Please design the rail that the upper half of a two-part cupboard is bolted down to. One sits at the front of the base and one at the rear, turned about, so 400 a year.

Take x from the middle, y inwards from the rail's outer line (3 mm behind the sides' front edges, or the back panel's face), and z from the top of the drawer opening. The base sides' inner faces are at x = ±373. Their mortises are 13.5 deep and 10.2 high, centred at z = 5, with full height from y = 11 to 79 and round ends.

A divider comes up to z = 0 with two 10 mm dowels at x = 0, y = 15 and 40, reaching 13 in. The counter lies at z = 20. M6 bolts with 14.5 mm heads pass up into it at x = ±310, y = 70. Each may pull 325 N.

Each bolt tries to lift the rail off its tenons, 63 mm from the side. That bends the rail at the bolt hole by 325 × 63 = 20,500 N·mm. A 90 × 20 mm section less an 8 mm hole has a modulus of 82 × 20² / 6 = 5470 mm³, so the stress is under 4 MPa. Planed oak carries that easily.

The 90 mm width leaves 20 mm of wood between the bolt's centre and the inner edge, so the whole head bears. The 8 mm holes give an M6 bolt 1 mm of play all round to find its thread.

The tenons are 10 mm thick, 13 mm long and 68 mm wide, flush with the underside, with cutter reliefs at the corners. Two blind holes underneath take the divider's dowels. All holes are placed from the outer edge, so one piece serves front and rear.

The model, in OpenSCAD:

```openscad
// Counter rail.

$fn = 96;

WIDTH = 800;
SIDE_T = 27;
BOARD_T = 20;
COUNTER_RAIL_W = 90;
HALF = WIDTH / 2 - SIDE_T;
TENON_L = 13;
TENON_T = 10;
SHOULDER = 11;
RELIEF_R = 3;
DOWEL_D = 10;
DOWEL_IN_FACE = 13;
RAIL_DOWELS = [15, 40];  // from the outer edge of a rail
BOLT_XS = [-310, 310];
BOLT_IN = 70;
BOLT_HOLE = 8;
eps = 0.01;

// A board between the sides, with a bare-faced tenon at each end.
module tenoned_board(width, thickness = BOARD_T) {
    translate([-HALF, 0, 0])
        cube([2 * HALF, width, thickness]);

    linear_extrude(TENON_T)
        difference() {
            translate([-(HALF + TENON_L), SHOULDER])
                square([2 * (HALF + TENON_L), width - 2 * SHOULDER]);
            for (x = [-(HALF + RELIEF_R), HALF + RELIEF_R], y = [SHOULDER, width - SHOULDER])
                translate([x, y])
                    circle(RELIEF_R);  // the cutter's run-out, which leaves the shoulder square
        }
}

module rail() {
    difference() {
        tenoned_board(COUNTER_RAIL_W);

        for (y = RAIL_DOWELS)
            translate([0, y, -eps])
                cylinder(d = DOWEL_D, h = DOWEL_IN_FACE + eps);

        for (x = BOLT_XS)
            translate([x, BOLT_IN, -eps])
                cylinder(d = BOLT_HOLE, h = BOARD_T + 2 * eps);
    }
}

rail();
```
